Under each removable pesticide tank of a spraying drone we need an outlet that screws on by hand and comes off for cleaning; 4,000 a year.

Datum: tank spigot's axis, at the underside of the tank's foot plate; depths count downward. The spigot is 44 mm across and its faced lip is at 11 mm. Its thread has a 47.4 mm crest, 1.3 mm wide, pitch 4 mm, 15° flanks; on the side where the hose leaves, the middle of its ridge lies at 4 and 8 mm. The plate's hole is 48 mm, and the outlet must clamp the plate to the tank.

It holds a flat gasket, 49 x 35 x 3 mm, and a strainer basket of 28 mm with a brim of 35.6 x 2 mm that stands up into the tank. A hose coupling leaves sideways, midway between two feet: M16 x 1.5, 10 mm long, body 24 mm and 38 mm long with a 21 mm hexagon, sealing ring 21 mm. The tank's feet begin 64 mm from the axis and leave the coupling 15.6° to either side, or 14.3° on the side of its thumb latch, which reaches 13.2 mm from the coupling's own axis. They reach down to 28 mm, and nothing may stand lower.

The contents are pesticide, so I choose PP, which resists it and moulds well. The shape is a screw cap with a shallow bowl and a side port. A slide cores the port. The coarse thread is then cut on a lathe and the port tapped, so the mould needs no unscrewing cores. The thread's start sets where the port comes to rest. The flanks have 0.18 mm of play, and with the groove centred on the tank's ridge this would, at 4 mm pitch, let the port turn 16.2° past the middle, where the coupling's end meets a foot. The groove therefore lies 0.18 mm farther from the rim than the ridge, so that the port stops midway. Even then, each 0.1 mm of error in the tank's thread, the foot plate or the groove turns the port by 9°, and the feet allow 14.3° at the latch; whether the moulded tanks hold that must be tried on the first of them.

The gasket's seat lies at 13.4 mm. With the lip at 11 mm this leaves 2.4 mm for a 3 mm gasket. The rim stops on the foot plate at that point, so the squeeze is always 0.6 mm however hard the user turns, and the plate is clamped too. The strainer's brim lies on the same seat inside the gasket and comes away with the outlet.

The port's axis is at 14 mm. The 24 mm coupling then reaches 26 mm, which keeps it 2 mm above the feet's soles. The port ends 47 mm from the axis, beyond the grip. Seven ribs round the side, clear of the port, give fingers a hold.

With the coupling in, the outlet does not come off: the coupling reaches about 86 mm from the axis, and the feet, which begin at 64 mm, stop it within the first turn. No shorter port cures that with a 38 mm coupling. The user must empty the tank and take the coupling out with a 21 mm spanner before unscrewing the outlet, and put it back last; the manual must say so.

The part in CadQuery (millimetres):

```python
"""Tank outlet. A screw cap with a bowl and a side port; once the coupling is out, it comes off by hand with the strainer in it. z = 0 is its rim, and z counts downward"""

import math
import cadquery as cq

DRAFT, SKIN_DRAFT, BORE_DRAFT = 0.6, 1.0, 0.5
LEAD_IN = 0.5
CAP_FLANK = 15
SPIGOT_R, SPIGOT_LIP, SPIGOT_PITCH = 22, 11, 4
OUTLET_GROOVE = (24, 1.5)
THREAD_PLAY = 0.18  # along the axis, on each flank of the tank's ridge; the groove lies so much farther from the rim, and the port stops midway between the feet
OUTLET_R, OUTLET_BORE_R, OUTLET_WALL, OUTLET_DEPTH, BOWL_R = 26.8, 22.3, 2.8, 25, 15
OUTLET_GASKET, GASKET_SQUEEZE = (49, 35, 3), 0.6  # on the spigot's faced lip; the outlet's rim stops on the stand
OUTLET_SEAT = SPIGOT_LIP + OUTLET_GASKET[2] - GASKET_SQUEEZE
OUTLET_RELIEF = (24.2, OUTLET_SEAT - 1.5 * SPIGOT_PITCH, OUTLET_SEAT - 0.1)
OUTLET_GRIPS, OUTLET_GRIP_D = 7, 3.6
PORT_Z, PORT_D, PORT_FLOOR, PORT_END = 14, 21, 27, 47
COUPLING_THREAD = 16
COUPLING_PITCH = 1.5
PORT_BORE, PORT_THREAD = COUPLING_THREAD - COUPLING_PITCH, 12


def post(d, z0, z1, angle=DRAFT):
    """An upright boss or core pin, d across at z0 and narrowing toward z1."""
    height = abs(z1 - z0)
    end_r = d / 2 - height * math.tan(math.radians(angle))
    return cq.Workplane(obj=cq.Solid.makeCone(d / 2, end_r, height, cq.Vector(0, 0, z0), cq.Vector(0, 0, z1 - z0)))


def thread_turns(root, tip, flank, pitch, start, turns):
    """Whole turns of a right-hand thread about z, from the +x side at height start. tip: its radius and width."""
    crest, crest_width = tip
    root_width = crest_width + 2 * (crest - root) * math.tan(math.radians(flank))
    turn = (
        cq.Workplane("XZ")
        .polyline([(root, -root_width / 2), (crest, -crest_width / 2), (crest, crest_width / 2), (root, root_width / 2)])
        .close()
        .sweep(cq.Workplane(obj=cq.Wire.makeHelix(pitch, pitch, root)), isFrenet=True)
    )
    return [turn.translate((0, 0, start + k * pitch)) for k in range(turns)]


def nut_bore(bore_r, relief, lead_in=(LEAD_IN, LEAD_IN)):
    """The bore for a chased thread, with its lead-in and the relief in which the thread runs out"""
    (relief_r, start, end), (wide, deep) = relief, lead_in
    return (
        cq.Workplane("XZ")
        .polyline([(0, 0), (bore_r + wide, 0), (bore_r, deep), (bore_r, start), (relief_r, start), (relief_r, end), (bore_r - 2, end), (bore_r - 2, start), (0, start)])
        .close()
        .revolve(360, (0, 0, 0), (0, 1, 0))
    )


PORT = cq.Plane.named("YZ", (PORT_END, 0, PORT_Z))  # z points out of the port


def port_core(past):
    """The port's bore; its lower part runs on under the gasket's seat into the bowl."""
    pin = post(PORT_BORE - 0.8, BOWL_R / 2 - PORT_END, past, -BORE_DRAFT)
    under_seat = (
        cq.Workplane("XY")
        .box(PORT_FLOOR, PORT_D, PORT_D, centered=(False, True, False))
        .translate((-PORT_FLOOR, 0, -PORT_D))
        .rotate((0, 0, 0), (0, 1, 0), SKIN_DRAFT)
        .translate((PORT_FLOOR, 0, OUTLET_SEAT + 2))
    )
    return cq.Workplane(obj=pin.val().moved(PORT.location)).cut(under_seat)


def outlet_room():
    return post(2 * OUTLET_BORE_R - 0.2, 0, OUTLET_SEAT).union(
        post(2 * BOWL_R, OUTLET_SEAT, OUTLET_DEPTH - OUTLET_WALL, SKIN_DRAFT)
    )


def outlet_blank():
    """The outlet as it leaves the mould, with stock for its threads"""
    outlet = post(2 * (BOWL_R + OUTLET_WALL), PORT_Z, OUTLET_DEPTH, SKIN_DRAFT)
    for z in (0, OUTLET_SEAT + OUTLET_WALL):
        grip = post(OUTLET_GRIP_D, PORT_Z, z, SKIN_DRAFT).val()
        grips = (
            cq.Workplane("XY")
            .polarArray(OUTLET_R, 45, 270, OUTLET_GRIPS)
            .eachpoint(lambda loc: grip.moved(loc), useLocalCoordinates=True)
        )
        outlet = outlet.union(post(2 * OUTLET_R, PORT_Z, z, SKIN_DRAFT)).union(grips)
    outlet = outlet.union(cq.Workplane(PORT).circle(PORT_D / 2).extrude(-(PORT_END - BOWL_R / 2)))
    return outlet.cut(outlet_room()).cut(port_core(1))


outlet = outlet_blank().cut(nut_bore(OUTLET_BORE_R, OUTLET_RELIEF))
for turn in thread_turns(SPIGOT_R - 0.3, OUTLET_GROOVE, CAP_FLANK, SPIGOT_PITCH, -SPIGOT_PITCH / 2, 3):
    outlet = outlet.cut(turn.rotate((0, 0, 0), (0, 0, 1), 180 - 360 * THREAD_PLAY / SPIGOT_PITCH))
outlet = outlet.cut(cq.Workplane(PORT).circle(COUPLING_THREAD / 2).extrude(-PORT_THREAD))

result = outlet
```
